- Foot of a sanding stand's pedestal; it passes the stand's load to the floor.
- Datum: centre of the underside, x along the sanding force.
- Floor: four anchors at x ±228.6, y ±127 mm, each needing a 13.72 mm hole.
- Above: a hollow steel column, 304.8 mm along x by 203.2 mm, centred and closed at its top. The two are never taken apart.
- Load: 1,112 N along x, 1,091 mm above the floor. The stand weighs 272 kg.
- Indoors, in abrasive dust.
- 60 a year.

The sanding force tips the stand with 1,112 N x 1.091 m = 1,213 N m. If the weight is ignored, two anchors hold this over 483 mm to the far edge, at 1,257 N each.

The plate bends where it leaves the column, 76 mm inside the anchors. I count only the column's 203 mm of width. At 12 mm thick the stress on the anchors' side is then 2 x 1,257 x 76.2 / 4,877 = 39 MPa. The far edge lies 102 mm outside the column and bends the plate harder: it bears the pull of both anchors, 2,514 N, and at most the stand's whole weight, 2,668 N. That gives 5,182 x 101.6 / 4,877 = 108 MPa, under half the 235 MPa yield of S235, a steel that also welds readily.

The outline is 508 x 304.8 mm with 25.4 mm corners, which leaves metal all round the anchor holes. A 20 mm hole in the middle vents the column during welding and stoving. Everything is a plain through-cut, so the laser makes the whole part, and only deburring is left before it joins the column.

The part in build123d (millimetres):

```python
"""Floor plate."""

from build123d import *

def corners(a, b, centre=(0, 0)):
    return [(centre[0] + i * a, centre[1] + j * b) for i in (-1, 1) for j in (-1, 1)]


PLATE_L, PLATE_W, PLATE_T, PLATE_R = 508, 304.8, 12, 25.4
ANCHORS, ANCHOR_D = corners(228.6, 127), 13.72

with BuildPart() as plate:
    with BuildSketch():
        RectangleRounded(PLATE_L, PLATE_W, PLATE_R)
        with Locations(*ANCHORS):
            Circle(ANCHOR_D / 2, mode=Mode.SUBTRACT)
        Circle(10, mode=Mode.SUBTRACT)  # vents the column for welding and stoving
    extrude(amount=PLATE_T)

result = plate.part
```
